A power tool's trigger can be held on by a thumb button at the side. This pin joins the button to the trigger. Distances are measured outward from the tool's centre plane, along the pin.
- Guide in the housing: 4.2 mm hole from 9.2 to 12.2.
- Button: 3.92 mm blind bore from 20.5 to 24.5, to be fixed on for good after the pin is in its guide.
- Return spring round the pin, 5.2 mm inside, from 12.2 to 20.5; it pushes outward with 3.6 N at rest and 7.2 N when pressed.
- Trigger wall from 5.6 to 7.6, with a 7.1 mm round window that lines up only at full squeeze.
- Travel 4.2 mm inward. The housing must stop the outward return.
- When the trigger is let go, its wall bears sideways on the pin with 10 N. The pin must then stay in until the next squeeze.
- 100,000 a year.

Friction alone can't be trusted to hold the pin in: at a coefficient of 0.1, trigger and guide together resist with less than 4 N against a 7.2 N spring. The pin therefore needs a head that hooks behind the trigger's wall.

The head is 6 mm across and 1.1 mm thick, and passes the 7.1 mm window with 0.55 mm all round. Pressed in, its shoulder lies at 5.0, or 0.6 mm past the wall's inner face. When the trigger drops back onto the 4 mm stem, the head overlaps the wall by 1 mm. At rest the same shoulder meets the guide at 9.2 and stops the return, with the head 0.5 mm clear of the trigger.

A headed pin with a plain stem is quickly formed from wire, here C10C, zinc plated. The stem fills the button's bore for 4 mm as a press fit, and its end is chamfered to start it. Bending is slight: 10 N at 2.6 mm gives about 4 MPa.

CAD program (CadQuery, mm):

```python
"""Lock-on pin."""

import cadquery as cq

LATCH_BOSS = 9.2
LATCH_TOP = 26.5


def latch_pin_profile():
    return [(0, LATCH_BOSS - 1.1), (3, LATCH_BOSS - 1.1), (3, LATCH_BOSS), (2, LATCH_BOSS), (2, LATCH_TOP - 2.3), (1.7, LATCH_TOP - 2), (0, LATCH_TOP - 2)]


profile = latch_pin_profile()

result = (
    cq.Workplane("XZ")
    .polyline(profile)
    .close()
    .revolve(360, (0, 0, 0), (0, 1, 0))
)
```
